Packs 36 x 80 x 16 mm, 30 g each, slide crosswise off a belt at 0.8 m/s into the moving pockets of a short chain conveyor; this part stops them at the far side and then guides their ends along the lane. Taking the left shaft's axis and the lane's middle as datum, packs enter between 61 and 97 mm along the lane, off a belt whose top is 190 mm up and whose end roller's axis lies 97 mm before the lane's middle; a hold-down keeps them level until they leave it, and in the pockets their undersides are 124 mm up. For the guide, the lane is to be 84 mm wide and guided as far as 930 mm, and the supporting side plate is 10 mm thick, with its inner face 55 mm from the middle, its top edge 113 mm up and M5 threads in that edge at 265 and 850 mm. Six a year are needed, for a dry hall where surfaces are wiped down.

A pack hits with only ½ x 0.03 x 0.8² = 0.01 J, so straightness and a smooth face matter more than strength. An aluminium bar, milled to width from 25 mm stock, gives both, and anodising hardens the face that the packs rub along.

The bar is 23 mm wide. Its outer face is flush with the side plate, and it overhangs the plate inward by 13 mm to put the guiding face 42 mm from the lane's middle. At 35 mm high it reaches 148 mm, about 8 mm above the top of a pack in its pocket.

That guides the packs, but the bar alone wouldn't stop them. A pack that leaves the belt level has 97 + 42 - 80 = 59 mm to fly, which takes 0.074 s. It falls 27 mm in that time, so its underside is still 163 mm up and passes 15 mm over the bar. So the bar has two M5 threads, 15 mm deep, in its top at 60 and 100 mm, for a stop block 40 mm high that runs from 40 to 120 mm, flush with the guiding face. The block reaches 188 mm, and the top of such a pack is at 179 mm. It is a piece of its own, asked of the conveyor's designer: anodised aluminium, 80 mm long, 23 mm wide and 40 mm high, with two 5.5 mm holes down through the middle of its width, 20 mm from each end. Its M5 x 50 screws reach 10 mm into the bar.

The bar starts at 40 mm, 21 mm before the nearest edge of an arriving pack, and ends at 930 mm. Two 5.5 mm holes run down through the full height for M5 screws into the plate's edge. With only two screws, ordinary clearance is enough.

The part in FreeCAD (millimetres):

```python
"""Short rear guide.

x runs along the lane from the left shaft's axis. y = 0 is the middle of the side plate's thickness, 60 mm from the lane's middle,
and the lane lies toward -y. z = 0 is the plate's top edge, 113 mm above the shaft's axis.
"""

import FreeCAD as App
import Part
from FreeCAD import Vector

CLEAR = {3: 3.4, 4: 4.5, 5: 5.5, 6: 6.6, 8: 9, 10: 11}  # clearance holes, ISO 273

SIDE_T = 10
LINES = {  # half the inner width, guide rail (from, to, screws)
    "Short": (55, (185, 930, 2))}
GUIDE_H = 35
LANE_HALF = 42
PACK_STOP_X = 40
STOP_SCREW_X = (60, 100)  # threads for the stop block, which catches packs that would fly over the bar


def drill(shape, points, d, depth):
    """Holes down into the top face. Tapped holes have the thread's major diameter."""
    return shape.cut([Part.makeCylinder(d / 2, depth, p, Vector(0, 0, -1)) for p in points])


def guide_screws(line):
    start, end, count = LINES[line][1]
    return [start + 80 + k * (end - start - 160) / (count - 1) for k in range(count)]


def make_guide_rail(start, end, screw_x, inward=0, high=GUIDE_H, hole=CLEAR[5], stop_x=()):
    """It stands on a side plate, and overhangs it along y by inward."""
    p = Part.makeBox(end - start, abs(inward) + SIDE_T, high, Vector(start, min(inward, 0) - SIDE_T / 2, 0))
    p = drill(p, [Vector(x, 0, high) for x in screw_x], hole, high)
    if stop_x:
        p = drill(p, [Vector(x, inward / 2, high) for x in stop_x], 5, 15)  # in the middle of the bar's width
    return p


line = "Short"

result = make_guide_rail(PACK_STOP_X, LINES[line][1][1], guide_screws(line), LANE_HALF - LINES[line][0], stop_x=STOP_SCREW_X)
Part.show(result)
```
